Tooling of up to 16 kg hangs on this plate, the moving front of an air slide. Take the tool face and its centre as datum. Behind it come two 12.7 mm guide shafts, 79.4 mm apart, and between them a coupling with a 12.7 mm round foot. All three end 17.5 mm behind the tool face, and each has a 1/4-20 thread in its end. The shafts must be held square and to their spacing; the coupling must be free to shift 0.2 mm each way until it is tightened.

Tooling uses 5/16-18 threads at 92.1 x 25.4 mm, or 1/4 in screws from behind through the same places. Brackets use 1/4-20 threads: two on 38.1 mm centres in each long edge, one in each end. A hard stop pulls 1.6 kN on each shaft. The tool face must stay flat and clear. The block behind starts at 25.4 mm. 600 a year.

Whatever this plate weighs has to be lifted too, so it is 6061 aluminium: 108 x 38.1 x 22.2 mm, about 0.25 kg before drilling, where steel would be 0.7 kg. It is milled from bar and anodised.

The shafts sit in 12.73 mm bores, 4.8 mm deep, bored in one set-up so that spacing and squareness come from the machine. The coupling's seat is 13.5 mm, deliberately loose; the screw's 6.75 mm hole then allows the 0.2 mm shift. All three screws enter from the tool face with their heads sunk 7.1 mm, which leaves 10.3 mm of metal to carry the pull.

The tooling holes are threaded 12.7 mm from the front and counterbored from behind, so either screw fits. Their counterbores come within 1.2 mm of the long edges, the plate's thinnest outer wall. The threads in the ends stop at 6.35 mm, since the drill's tip is then 1 mm from a shaft screw's hole.

CAD program (CadQuery, mm):

```python
"""Tool plate."""

from math import radians, tan
import cadquery as cq

IN = 25.4
UNC_14 = dict(name="1/4-20", d=6.35, pitch=IN / 20, drill=5.1)
UNC_516 = dict(name="5/16-18", d=7.94, pitch=IN / 18, drill=6.55)
CLEAR_14 = 17 / 64 * IN
SINK_14 = 13 / 32 * IN
SINK_14_DEPTH = 9 / 32 * IN
POINT = tan(radians(31))  # height of a 118 degree drill point for each mm of radius
EDGE, MOUTH, LEAD = 0.3, 0.3, 0.5  # edge break; chamfer on screw holes; lead-in of fits
SHAFT_X = 25 / 16 * IN
TOOL_W = 17 / 4 * IN
TOOL_D = 3 / 2 * IN
TOOL_T = 7 / 8 * IN
EDGE_HOLE_X, END_HOLE_Z = 3 / 4 * IN, IN / 2
TOOLING_X, TOOLING_Y, TOOLING_DEPTH = 29 / 16 * IN, IN / 2, IN / 2
END_HOLE_DEPTH = IN / 4
SHAFT_SEAT_D, COUPLING_SEAT_D, SEAT_DEPTH = 0.501 * IN, 17 / 32 * IN, 3 / 16 * IN  # the coupling floats in its seat
SIDE_HOLE_DEPTH = 3 / 8 * IN


def corners(a, b):
    return [(-a, -b), (a, -b), (a, b), (-a, b)]


def drilled_depth(thread, depth):
    """Depth of the full drill under a blind thread."""
    return round(depth + 1.5 * thread["pitch"] + 0.15, 1)


def bored(face, points, d, depth, mouth):
    """Flat-bottomed holes with a chamfered mouth."""
    return face.pushPoints(points).cskHole(d, d + 2 * mouth, 90, depth)


def drilled(face, points, d, depth):
    """Holes that end in the drill's point."""
    drill = (
        cq.Workplane("XZ")
        .polyline([(0, 0), (d / 2, 0), (d / 2, -depth), (0, -depth - d / 2 * POINT)])
        .close()
        .revolve(360, (0, 0), (0, 1))
        .val()
    )
    return face.pushPoints(points).cutEach(lambda loc: drill.moved(loc), True)


def tapped(face, points, thread, depth):
    """Blind tapped holes."""
    face = bored(face, points, thread["d"], depth, MOUTH)
    return drilled(face, points, thread["drill"], drilled_depth(thread, depth))


plate = (
    cq.Workplane("XY")
    .rect(TOOL_W, TOOL_D)
    .extrude(TOOL_T)
    .edges("|Z")
    .chamfer(EDGE)
    .faces("|Z")
    .edges()
    .chamfer(EDGE)
)

shafts = [(-SHAFT_X, 0), (SHAFT_X, 0)]
screws = shafts + [(0, 0)]
tooling = corners(TOOLING_X, TOOLING_Y)

plate = plate.faces("<Z").workplane(origin=(0, 0, 0))
plate = bored(plate, screws, SINK_14, SINK_14_DEPTH, MOUTH)
plate = plate.pushPoints(screws).hole(CLEAR_14)
# 5/16-18 from the face, or 1/4 in screws from behind
plate = bored(plate, tooling, UNC_516["d"], TOOLING_DEPTH, MOUTH)
plate = plate.pushPoints(tooling).hole(UNC_516["drill"])

plate = plate.faces(">Z").workplane(origin=(0, 0, TOOL_T))
plate = bored(plate, shafts, SHAFT_SEAT_D, SEAT_DEPTH, LEAD)
plate = bored(plate, [(0, 0)], COUPLING_SEAT_D, SEAT_DEPTH, LEAD)
plate = plate.pushPoints(tooling).hole(SINK_14, SINK_14_DEPTH)

for side in ("<Y", ">Y"):
    face = plate.faces(side).workplane(origin=(0, 0, TOOL_T / 2))
    plate = tapped(face, [(-EDGE_HOLE_X, 0), (EDGE_HOLE_X, 0)], UNC_14, SIDE_HOLE_DEPTH)
for end in ("<X", ">X"):
    face = plate.faces(end).workplane(origin=(0, 0, END_HOLE_Z))
    plate = tapped(face, [(0, 0)], UNC_14, END_HOLE_DEPTH)

result = plate
```
